- Lower housing for the antenna of a hand-pushed road radar; 5 a year. Used in rain; must pass radio waves.
- Datum: centre of its underside, z up, lying on a 20 mm foam deck that cannot take clamping.
- Carried by two 20 mm tubes along x, axes at y ±120, z −35. M5 screws come up through them at x ±50.
- Lid: 186 x 280, corners R8, lower edge at z 70. Its gasket is 4 wide, 1.7 inside that outline, underside at z 74. M4 screws at (±83, ±130).
- Dipole stack: underside z 11.2, M4 studs at x ±76, y −113 and −55.
- Two circuit boards: underside z 42.4, 2.9 mm tapping screws at x ±30, y 22, 66, 82, 126.
- Two 2.5 mm cables pass (±48, 60) at z 50.
- A 60 mm disc with an 11 mm hole in its middle lies centred on the floor. The lid's ribs, 12 x 6 at x ±36 and y ±44, need mirror images here.
- Load: 100 N upward through the lid.

The box needs many posts at odd heights, must not disturb the radar, and is made five times a year. Sintered PA12 gives all of it in one piece without a tool; thin white paint shuts its pores.

Walls and floor are 3 mm. Four 14 mm legs pass through the foam and saddle the tubes, so the M5 screws pull on nylon and never squeeze the deck. At 100 N each leg takes 25 N, in a heat-set insert.

The rim stands 4 mm above the lid's lower edge, so water must climb to reach the gasket. Corner pillars of 16 mm hold the M4 inserts.

The mirrored ribs divide the floor into bays. Tunnels 6 wide and 3 high link them to 5 mm drains in the four corners, and a fifth drains the middle. The spouts end 3 mm below the deck. The ribs leave a 61 mm round recess for the disc.

Slots under the dipole bosses trap the studs' nuts. Slotted posts hold the two cables at their height.

The part in CadQuery (millimetres):

```python
"""Antenna box. Every bay of its floor leads to a drain. Four legs reach through the deck and sit on the carriage's rails, whose screws enter them from below."""

from math import cos, radians
import cadquery as cq

THIN_D = 20
FITTING_WALL = 4
RIM_H = 1
DECK_T = 20
DECK_TOP = 302
CARRIAGE_Z = DECK_TOP - DECK_T - (THIN_D / 2 + FITTING_WALL + RIM_H)
CARRIAGE_Y = 120
POCKET_PLAY = 0.6
BOX_L = 186
BOX_W = 280
BOX_H = 70
LID_H = 30
BOX_R = 8
BOX_WALL = 3
TONGUE_IN = 1.7
TONGUE_W = 4
TONGUE_H = 4
LEDGE, LEDGE_H = 1.5, 4
PILLAR_D = 16
PILLAR_IN = 10
LID_INSERT_D, LID_INSERT_L, LEG_INSERT_D, LEG_INSERT_L, INSERT_ROOM = 5.6, 8, 6.4, 9.5, 2  # the holes of M4 and M5 heat-set inserts
LEG_X = 50
LEG_D = 14
LEG_WRAP = 3
RIB_T = 12
RIB_H = 6
RIB_X = 36
RIB_Y = 44
DISC_PLAY = 1
BOSS_D, BOSS_ROOT_D, BOSS_PILOT, BOSS_DEEP = 8, 12, 2.3, 9
FEEDER_X, HOLDER_Y, HOLDER_OVER = 48, 60, 3  # slotted posts hold the two feeders
DRAIN_X, DRAIN_Y, DRAIN_D, SPOUT_D, SPOUT_DRIP = 68, 96, 5, 9, 3  # a drain in the middle and one in each corner; their spouts end below the deck
LIMBER_X, LIMBER_Y, LIMBER_W, LIMBER_H = 56, 104, 6, 3  # tunnels let water through the floor's ribs
LID_TOP = DECK_TOP + BOX_H + LID_H
MID_Z = (DECK_TOP + LID_TOP) / 2
DIPOLE_Y = -84
DIPOLE_PITCH = 38
SPACER_X = 76
SPACER_Y = 29
STACK_BOSS_D = 14
STACK_NUT_W = 7
NUT_SLOT_H = 4.2
STEM_FLANGE_D = 60
PCB_T = 1.6
PCB_EDGE = 5
HEAD_L = 70
HEAD_W = 54
HEADS = {"Pulser board": (0, 44), "Combiner board": (0, 104)}
MMCX_AXIS = 6
THIN_COAX_D = 2.5
CLEAR = {3: 3.4, 4: 4.5, 5: 5.5}
ON = (True, True, False)
SIDES = (-1, 1)


def corners(x, y):
    return [(a * x, b * y) for a in SIDES for b in SIDES]


PILLARS = corners(BOX_L / 2 - PILLAR_IN, BOX_W / 2 - PILLAR_IN)
LEGS = corners(LEG_X, CARRIAGE_Y)
DIPOLE_HOLES = corners(SPACER_X, SPACER_Y)
DRAINS = [(0, 0), *corners(DRAIN_X, DRAIN_Y)]
SPACERS = [(x, DIPOLE_Y + y) for x, y in DIPOLE_HOLES]
HEAD_HOLES = corners(HEAD_L / 2 - PCB_EDGE, HEAD_W / 2 - PCB_EDGE)
BOSSES = [(x + u, y + v) for x, y in HEADS.values() for u, v in HEAD_HOLES]
STACK_Z, HEAD_Z = MID_Z - DIPOLE_PITCH - PCB_T / 2, MID_Z - MMCX_AXIS - PCB_T  # the undersides of the lowest dipole, and of pulser and combiner


def level(z):
    return cq.Workplane("XY", origin=(0, 0, z))


def cylinders(points, diameter, z, height):
    return level(z).pushPoints(points).circle(diameter / 2).extrude(height)


def box_block(inward, z, height):
    return (
        level(z)
        .rect(BOX_L - 2 * inward, BOX_W - 2 * inward)
        .extrude(height)
        .edges("|Z")
        .fillet(BOX_R - inward)
    )


def seal():
    """The gasket lies on it: all round the box, and on the four pillars."""
    z, height = BOX_H - TONGUE_H, 2 * TONGUE_H
    return (
        box_block(TONGUE_IN, z, height)
        .cut(box_block(TONGUE_IN + TONGUE_W, z, height))
        .union(cylinders(PILLARS, PILLAR_D, z, height))
    )


def ribs(seat):
    """They stand on z = 0 and mirror the lid's ribs, for the dipoles' balance. The round recess for the disc starts at the height seat"""
    along = level(0).pushPoints([(side * RIB_X, 0) for side in SIDES]).box(RIB_T, BOX_W - BOX_WALL, RIB_H, centered=ON)
    across = level(0).pushPoints([(0, side * RIB_Y) for side in SIDES]).box(BOX_L - BOX_WALL, RIB_T, RIB_H, centered=ON)
    return (
        level(0)
        .box(2 * RIB_X, 2 * RIB_Y, RIB_H, centered=ON)
        .union(along)
        .union(across)
        .cut(cylinders([(0, 0)], STEM_FLANGE_D + DISC_PLAY, seat, RIB_H))
    )


rail, head, stack, middle, top = CARRIAGE_Z - DECK_TOP, HEAD_Z - DECK_TOP, STACK_Z - DECK_TOP, MID_Z - DECK_TOP, BOX_H + TONGUE_H
holders = [(side * FEEDER_X, HOLDER_Y) for side in SIDES]

box = (
    box_block(0, 0, BOX_H)
    .union(box_block(-LEDGE, BOX_H - LEDGE_H, LEDGE_H))
    .cut(box_block(BOX_WALL, BOX_WALL, BOX_H))
    .union(seal())
    .union(ribs(0).translate((0, 0, BOX_WALL)))
    .cut(level(BOX_WALL).pushPoints(corners(LIMBER_X, RIB_Y)).rect(LIMBER_W, RIB_T).extrude(LIMBER_H))
    .cut(level(BOX_WALL).pushPoints(corners(RIB_X, LIMBER_Y)).rect(RIB_T, LIMBER_W).extrude(LIMBER_H))
)

box = (
    box.union(cylinders(DRAINS, SPOUT_D, 0, -(DECK_T + SPOUT_DRIP)))
    .copyWorkplane(level(BOX_WALL))
    .pushPoints(DRAINS)
    .cskHole(DRAIN_D, SPOUT_D, 120)
)

box = box.union(cylinders(PILLARS, PILLAR_D, 0, BOX_H)).cut(
    cylinders(PILLARS, LID_INSERT_D, top, -(LID_INSERT_L + INSERT_ROOM))
)

boss = cq.Solid.makeCone(BOSS_ROOT_D / 2, BOSS_D / 2, head)
box = box.union(level(0).pushPoints(BOSSES).eachpoint(lambda loc: boss.moved(loc), True)).cut(
    cylinders(BOSSES, BOSS_PILOT, head, -BOSS_DEEP)
)

box = box.union(cylinders(holders, BOSS_D, 0, middle + HOLDER_OVER)).cut(
    level(middle - THIN_COAX_D / 2).pushPoints(holders).box(THIN_COAX_D, 2 * BOSS_D, BOSS_D, centered=ON)
)

# slots for the nuts that hold the dipoles, open toward each other
nut_slots = (
    level(BOX_WALL)
    .pushPoints([(side * SPACER_X, DIPOLE_Y) for side in SIDES])
    .rect(STACK_NUT_W + POCKET_PLAY, 2 * SPACER_Y + STACK_NUT_W / cos(radians(30)) + POCKET_PLAY)
    .extrude(NUT_SLOT_H)
)
box = (
    box.union(cylinders(SPACERS, STACK_BOSS_D, 0, stack))
    .cut(cylinders(SPACERS, CLEAR[4], BOX_WALL, stack))
    .cut(nut_slots)
)

rails = (
    cq.Workplane("YZ")
    .pushPoints([(side * CARRIAGE_Y, rail) for side in SIDES])
    .circle(THIN_D / 2)
    .extrude(BOX_L / 2, both=True)
)
box = (
    box.union(cylinders(LEGS, LEG_D, 0, -(-rail - THIN_D / 2 + LEG_WRAP)))
    .cut(rails)
    .cut(cylinders(LEGS, LEG_INSERT_D, rail, THIN_D / 2 + LEG_INSERT_L + INSERT_ROOM))
)

result = box
```
